The chassis is the backbone of an electric table grill: it joins two plastic end housings and carries stone, heater and drip tray. 30,000 a year.

Heights z are from the table; y is from the centreline, positive to the left looking outward.
- End walls 384 mm apart outside, 230 wide, up to z 89.5. Floor underside at z 23. Long sides open.
- Housing screws, 3.5 mm: y ±104, z 79.5 at both ends; z 49 at y ±84 (control end) and ±45 (far end).
- Control end: M4 studs at (±31, 53.5), (46, 63), (45, 50), (-58, 49); 7.8 mm collars at (±75, 64); a 5 mm collar at (-55, 73.5).
- Sheet parts pass outward over the walls above z 84.5: 220 wide at the control end, 24 at the far end.
- The tray's four conical feet, 8 mm across at the tip with 45° flanks, stand 130 mm along and 58 mm across from the centre. They must stay put when carried, yet lift out sideways.
- Each housing applies 3.5 N·m when lifted.
- Water, salt, fat; walls to about 145 °C.

One bent sheet gives both walls and the floor and leaves the long sides open. I use 2 mm aluminium 5052-H32. The 3.5 N·m from a housing gives 3500 / (230 x 2² / 6) = 23 N/mm², so stiffness, not strength, asks for the 2 mm.

A progressive die pierces, beads, notches and bends it. The inside bend radius is 16 mm, and the lowest holes stay more than 5 mm above the bends, so they keep their shape. Screw holes are 4.2 mm and stud holes 4.5. The collars get 11 and 8 mm holes, so the hot tubes don't touch the wall.

Notches 222 and 26 mm long bring the wall tops down to z 84.5, with 1 mm to spare at each end of the sheet parts. Four beads, 2 mm high with 45° flanks, stand 1 mm outside the tray's feet. They stop it sliding sideways, but a small lift clears them. Heat-resistant paint covers the inside, masked where the earthed parts clamp.

The part in FreeCAD (millimetres):

```python
"""Chassis."""

import FreeCAD as App
import Part
from FreeCAD import Vector

width = 230
chassis_l, chassis_t, chassis_r = 384, 2, 16
chassis_z, chassis_top = 23, 89.5
bead_l, bead_w, bead_h, bead_y = 40, 4, 2, 67  # stand close outside the tray's dimples and keep it in
notch_z, notch_play = 84.5, 1  # the walls are cut down where sheet parts pass over them
tapping_clear = 4.2
m4_clear = 4.5
upper_y, upper_z = 104, 79.5
lower_y, far_lower_y, lower_z = 84, 45, 49
earth_y = -58
run_pitch = 50
tube_y = 1.5 * run_pitch
terminal_z = 64
stop_w = 24
sheet_corner = 1
bracket_l = 220
collar_clear = 11
knob_z = 53.5
foot_stud_y = 31
capillary_at = (-55, 73.5)
capillary_clear = 8
fuse_y = 46
fuse_z = 72.5
p_clip_reach = 9.5
block_y = 62
block_z = 50
block_ear = 17
dimple_x = 130

X, Y, Z = Vector(1, 0, 0), Vector(0, 1, 0), Vector(0, 0, 1)


def pair(y, z):
    return [(-y, z), (y, z)]


def edges_along(shape, axis):
    """The edges whose ends lie on a line parallel to an axis."""
    return [
        e
        for e in shape.Edges
        if len(e.Vertexes) == 2 and (e.Vertexes[1].Point - e.Vertexes[0].Point).cross(axis).Length < 1e-6
    ]


def trough(length, bottom, r):
    """A block up to the chassis's top, with the lower edge at each end rounded."""
    block = Part.makeBox(length, width, chassis_top - bottom, Vector(-length / 2, -width / 2, bottom))
    lower = [e for e in edges_along(block, Y) if abs(e.CenterOfMass.z - bottom) < 1e-6]
    return block.makeFillet(r, lower)


upper_holes = [(*at, tapping_clear) for at in pair(upper_y, upper_z)]
lower_holes = [(*at, tapping_clear) for at in pair(lower_y, lower_z)]
studs = [*pair(foot_stud_y, knob_z), (fuse_y, fuse_z - p_clip_reach), (block_y - block_ear, block_z), (earth_y, lower_z)]
control_wall_holes = (
    upper_holes
    + lower_holes
    + [(*at, m4_clear) for at in studs]
    + [(*at, collar_clear) for at in pair(tube_y, terminal_z)]
    + [(*capillary_at, capillary_clear)]
)
far_wall_holes = upper_holes + [(*at, tapping_clear) for at in pair(far_lower_y, lower_z)]
notches = (bracket_l + 2 * notch_play, stop_w + 2 * notch_play)
# The end walls, by their direction along x. Holes in them are in y and z, seen from outside
control_end = -1
far_end = 1
both_ends = control_end, far_end


def punches(end, holes):
    """Round holes (y, z, diameter) through the sheets at an end wall."""
    return [Part.makeCylinder(d / 2, 12, Vector(end * chassis_l / 2 - 6, end * y, z), X) for y, z, d in holes]


def beads(face_z):
    """The outlines of the beads at a face of the floor."""
    top_r = bead_w / 2
    foot_r = top_r + bead_h
    end_x = (bead_l - bead_w) / 2
    section = Part.makePolygon([
        Vector(-end_x, -foot_r, 0),
        Vector(-end_x, foot_r, 0),
        Vector(-end_x, top_r, bead_h),
        Vector(-end_x, -top_r, bead_h),
        Vector(-end_x, -foot_r, 0),
    ])
    middle = Part.Face(section).extrude(Vector(2 * end_x, 0, 0))
    half_cone = Part.makeCone(foot_r, top_r, bead_h, Vector(0, 0, 0), Z, 180)
    right = half_cone.rotated(Vector(0, 0, 0), Z, -90).translated(Vector(end_x, 0, 0))
    left = half_cone.rotated(Vector(0, 0, 0), Z, 90).translated(Vector(-end_x, 0, 0))
    bead = middle.fuse([right, left]).removeSplitter()
    return [bead.translated(Vector(x, y, face_z)) for x in (-dimple_x, dimple_x) for y in (-bead_y, bead_y)]


chassis = trough(chassis_l, chassis_z, chassis_r + chassis_t).cut(
    trough(chassis_l - 2 * chassis_t, chassis_z + chassis_t, chassis_r)
)
wall_corners = [e for e in edges_along(chassis, X) if abs(e.CenterOfMass.z - chassis_top) < 1e-6]
chassis = chassis.makeFillet(sheet_corner, wall_corners)
chassis = chassis.fuse(beads(chassis_z + chassis_t)).cut(beads(chassis_z))

for end, notch_l, holes in zip(both_ends, notches, (control_wall_holes, far_wall_holes)):
    wall_x = end * (chassis_l - chassis_t) / 2
    notch = Part.makeBox(
        chassis_t,
        notch_l,
        2 * (chassis_top - notch_z),
        Vector(wall_x - chassis_t / 2, -notch_l / 2, notch_z),
    )
    notch = notch.makeFillet(sheet_corner, edges_along(notch, X))
    chassis = chassis.cut(notch).cut(punches(end, holes))

result = chassis.removeSplitter()
Part.show(result)
```
